- One of two columns that carry the tail of a small aircraft's canopy and a light board 20 mm above the frame plate.
- Below: a 2 mm plate with an M2 clearance hole; the screw comes from underneath, 6 mm long.
- Above: the 1 mm board and a 1.4 mm canopy seat, held by another 6 mm M2 screw from the top.
- A soft antenna holder grips the column from 12.4 to 20 mm above the plate.
- Room: a transmitter's end face stands 3.15 mm from the column's axis.
- Load: at worst 3.6 N sideways at the top.
- Quantity: 4,000 a year.

A plain round column suits both the screws and the soft holder. At 4 mm diameter it leaves 1 mm of wall round an M2 thread and clears the transmitter by about 1.1 mm. The side load, all on one post, gives 3.6 x 20 = 72 N mm over 5.9 mm³ at the threaded section, or 12 MPa. Aluminium 6061-T6 is therefore plenty.

The lower screw reaches 4 mm into the post and the upper one 3.6 mm. Both ends are tapped 5 mm deep, so neither screw bottoms before it clamps, and the middle stays solid. Small 0.3 mm chamfers lead the soft holder on.

The post is turned from bar and knurled, so that it can be held while the screws are tightened. It is parted off, then faced and tapped at the other end, and anodised.

The model, in CadQuery:

```python
"""Post. Knurled aluminium post, tapped M2 at both ends."""

import cadquery as cq

M2 = 2
M2_CORE = 1.6
RUN_OUT = 1.2
POST_D = 4
POST_H = 20
POST_THREAD = 5
POST_CHAMFER = 0.3

post = (
    cq.Workplane("XY")
    .circle(POST_D / 2)
    .extrude(POST_H)
    .edges("%CIRCLE")
    .chamfer(POST_CHAMFER)
)
for end in (">Z", "<Z"):
    post = (
        post.faces(end)
        .workplane(origin=(0, 0, 0))
        .cboreHole(M2_CORE, M2, POST_THREAD, POST_THREAD + RUN_OUT)
    )

result = post
```
